We need a front cover for a slide's body. It closes the bore round a moving rod and also acts as the end stop at full stroke.

The datum is the seat face inside the body, on the rod's axis. The recess in front of it is 41 mm in diameter and 5.5 mm deep; the bore behind it is 28 mm. Four M3 threads in the seat lie at ±12.2, ±12.2. The rod is 22 mm in diameter and must not rub. A urethane bumper, 26.5 mm outside, comes forward on the rod and has to be met 12.5 mm behind the seat, with up to 750 N. In front, an end plate comes within 16.7 mm of the seat; its thicker upper part, from 13.5 mm above the axis, comes within 5.7 mm.

Dust and fine swarf land here, and it is the face people see. Screw heads, 5.7 mm wide and 1.65 high, should stay inside the recess. Make 1,200 a year.

Bore and sleeve must be concentric so that the rod runs clear. Both are turned in one chucking from 6061-T6. The screw holes are drilled in a jig, and the cover is anodised black.

The flange is 40.7 mm in diameter and 3.5 mm thick. It lies 2 mm below the body's face, so the screw heads stay inside the recess. At a stop the bumper pushes the cover outward, and each M3 screw takes 750 / 4 = 188 N.

The sleeve, 27.92 mm in diameter, centres the cover in the body's bore and ends 12.5 mm behind the seat, where it meets the bumper. Its wall is 2.7 mm. The 22.5 mm bore leaves 0.25 mm round the rod. A collar, 26 mm in diameter and 5 mm long, extends this narrow gap forward against dust and passes 0.5 mm below the end plate's thicker part. It is not a seal.

CAD program (CadQuery, mm):

```python
"""Rod cover. Closes the body's front with a dust collar round the rod; its sleeve meets the bumper 1 past full stroke."""

import cadquery as cq

STROKE, OVERTRAVEL = 100, 1
LEAD_IN = 0.5
CLEARANCE = {2.5: 2.7, 3: 3.4, 4: 4.5, 5: 5.5, 8: 9}
BORE_D = 28  # bored H8
RECESS_D, RECESS_DEPTH = 41, 5.5
COVER_SCREWS = [(y, z) for y in (-12.2, 12.2) for z in (-12.2, 12.2)]
HOLDER_X = 174
SLIP = 0.04
PISTON_L = 20
NUT_L = 40
NUT_NOSE_L = 16
BUMPER_T = 5
NUT_X = HOLDER_X - BUMPER_T - OVERTRAVEL - NUT_L
PISTON_END = NUT_X + NUT_NOSE_L
PISTON_X = PISTON_END - PISTON_L
COVER_T, COVER_PLAY, COVER_BORE = 3.5, 0.3, 22.5
COVER_COLLAR_D, COVER_COLLAR_L = 26, 5
SLEEVE_END = PISTON_X - BUMPER_T - STROKE - OVERTRAVEL


def half_section(corners):
    """Sketch of a round piece from its corners (diameter, z)."""
    return cq.Workplane("XZ").polyline([(d / 2, z) for d, z in corners]).close()


end, nose, sleeve, flange = SLEEVE_END - RECESS_DEPTH, -COVER_T - COVER_COLLAR_L, BORE_D - 2 * SLIP, RECESS_D - COVER_PLAY
cover = (
    half_section([(COVER_BORE, nose), (COVER_COLLAR_D - 1, nose), (COVER_COLLAR_D, nose + LEAD_IN), (COVER_COLLAR_D, -COVER_T),
                  (flange, -COVER_T), (flange, 0), (sleeve, 0), (sleeve, end - LEAD_IN), (sleeve - 1, end), (COVER_BORE + 0.6, end),
                  (COVER_BORE, end - 0.3)])
    .revolve(360, (0, 0), (0, 1))
    .copyWorkplane(cq.Workplane("XY"))
    .pushPoints(COVER_SCREWS)
    .hole(CLEARANCE[3], COVER_T)
)

result = cover
```
